- Job: connects a dust extraction hose to the rear wall of a robotic grinding cell.
- Wall: flat steel sheet, 2 mm thick, with a round hole of 194 mm. The hole's centre on the outer face is the datum; the connection points straight out from it.
- Hose: flexible, 200 mm nominal bore, pushed on from outside. Its cuff is 60 mm long and is held by a band clamp.
- The fitter needs some free length between cuff and wall.
- Load: the hanging hose pulls with up to 100 N at the outer end.
- Environment: abrasive metal dust inside, workshop air outside.
- No ledge may face the air as it leaves the hole.
- Quantity: 20 a year.

A plain ring of tube does the whole job. S235 round tube isn't stocked at 200 x 2; the nearest outsides are 193.7 and 219.1. So I roll the ring from a strip of 2 mm S235 sheet, 80 wide and 622 long, butt-weld its seam, grind that flush inside and out, and weld the ring to the wall. At 20 a year nothing pressed or cast would pay.

The outside is 200, the hose's nominal bore. With a 2 mm wall the inside is 196, which is 2 more than the hole. The tube's end therefore stands fully on the sheet, and air leaving the hole meets a step outward, not an edge that catches chips.

The length is 80: 60 for the cuff, and 20 for the weld and the fitter's fingers.

Strength isn't the issue. The hose's 100 N at 80 mm gives 8 N m on a section modulus of about 60,000 mm³, or 0.13 MPa. The 2 mm wall is there to match the sheet it is welded to.

The part in CadQuery (millimetres):

```python
"""Extraction spigot."""

import cadquery as cq

SPIGOT = (200, 2, 80)

result = (
    cq.Workplane("XY")
    .circle(SPIGOT[0] / 2)
    .circle(SPIGOT[0] / 2 - SPIGOT[1])
    .extrude(SPIGOT[2])
)
```
